One cart carries a centrifuge of 167 kg, 554 mm wide, whose rim height must be adjustable by 60 mm up and 40 mm down. The tray is the cart's body; 200 a year. From its middle, the machine's 50 mm feet stand at x ±222, y −273 and +232, on a surface 156 mm above the floor. Four castors at x ±444, y ±267 have M20 stems that rise from 110 to 360 mm above the floor. On each stem, a threaded boss and a nut, together 40 mm high, sit on top of the tray, and a loose 13 mm collar lies under it. The castors swing through a radius of 103 mm.

The feet need a surface at 156 mm, while the stems want their support higher. To rise by 60 mm, boss and nut must stay on the stem, so that support lies at 360 − 40 − 60 = 260 mm or lower; to sink by 40 mm over the collar it must lie above about 170. I put it at 232. The tray becomes a trough 76 mm deep between two wings, with four bends in one plate. The trough is 616 mm wide inside; its outer walls at ±316 stay 25 mm clear of the swinging castors.

Half the weight, 819 N, acts 222 mm inside the stems: 182 N m. Over 666 mm of 8 mm plate that is only 26 MPa. Stiffness decides: the floor tilts by 0.4° at the feet, and 5 mm plate would tilt four times as much and splay the castors.

The stems pass 22 mm holes. The wings taper outward to rounded ends at ±474. S235 suits laser, brake and the bosses' welds.

The part in FreeCAD (millimetres):

```python
"""Cart tray. Its origin lies in the middle of the trough's underside, 148 above the ground.

The constants' heights count from the ground, and TRAY_FRONT from a line 20 behind the tray's front edge.
"""

import math

import FreeCAD as App
import Part
from FreeCAD import Vector

SIDES = (-1, 1)
CLEAR = {2: 2.4, 3: 3.4, 4: 4.5, 5: 5.5, 6: 6.6, 8: 9, 10: 11, 20: 22}  # clearance holes
TRAY_T, TRAY_BEND, TROUGH_HALF, TROUGH_Z, WING_Z = 8, 12, 308, 156, 232
TRAY_FRONT, TRAY_LENGTH, WING_END_R = -20, 666, 30
POST_X = 444
POST_INSET = 66
STEM_D = 20
TRAY_HOLES = ((143, 8, 10), (148, 45, 8))  # small holes in the trough's floor: x, y from that same line, diameter

TRAY_Y = TRAY_FRONT + TRAY_LENGTH / 2
POSTS = [(sx * POST_X, TRAY_Y + sy * (TRAY_LENGTH / 2 - POST_INSET)) for sx in SIDES for sy in SIDES]
AT_TRAY = Vector(0, TRAY_Y, TROUGH_Z - TRAY_T)


def holes(places, d, depth=12):
    """Cylinders for the holes under the given places, in the tray's own frame."""
    return [Part.makeCylinder(d / 2, depth, Vector(*p) - AT_TRAY - Vector(0, 0, depth)) for p in places]


def rounded_outline(corners):
    """A polygon's face in XY; a third number rounds that corner."""
    points = [Vector(c[0], c[1], 0) for c in corners]
    bends = []
    for i, c in enumerate(corners):
        p = points[i]
        if len(c) < 3:
            bends.append((p,))
            continue
        r = c[2]
        u = (points[i - 1] - p).normalize()
        v = (points[(i + 1) % len(points)] - p).normalize()
        half = u.getAngle(v) / 2
        reach = r / math.tan(half)
        middle = p + (u + v).normalize() * (r / math.sin(half) - r)
        bends.append((p + u * reach, middle, p + v * reach))
    edges = []
    for i, arc in enumerate(bends):
        edges.append(Part.LineSegment(bends[i - 1][-1], arc[0]).toShape())
        if len(arc) == 3:
            edges.append(Part.Arc(*arc).toShape())
    return Part.Face(Part.Wire(edges))


bend, end = TRAY_BEND + TRAY_T, TRAY_LENGTH / 2
top, root = WING_Z - TROUGH_Z + TRAY_T, TROUGH_HALF + bend + 8

profile = rounded_outline([(0, 0), (TROUGH_HALF + TRAY_T, 0, bend), (TROUGH_HALF + TRAY_T, top - TRAY_T, TRAY_BEND), (root, top - TRAY_T), (root, top),
                           (TROUGH_HALF, top, bend), (TROUGH_HALF, TRAY_T, TRAY_BEND), (0, TRAY_T)])
profile.Placement = App.Placement(Vector(0, end, 0), App.Rotation(Vector(1, 0, 0), 90))
trough = profile.extrude(Vector(0, -TRAY_LENGTH, 0))

edge, tip = POST_X + WING_END_R, end - POST_INSET + 21
outline = rounded_outline([(root, -end), (edge, -tip, WING_END_R), (edge, tip, WING_END_R), (root, end)])
outline.translate(Vector(0, 0, top - TRAY_T))
wing = outline.extrude(Vector(0, 0, TRAY_T))

cuts = holes([(x, y, WING_Z) for x, y in POSTS[2:]], CLEAR[STEM_D])
for x, y, d in TRAY_HOLES:
    cuts += holes([(x, y, TROUGH_Z)], d)
tray = trough.fuse(wing).cut(cuts)
tray = tray.fuse(tray.mirror(Vector(0, 0, 0), Vector(1, 0, 0))).removeSplitter()

result = tray
Part.show(result)
```
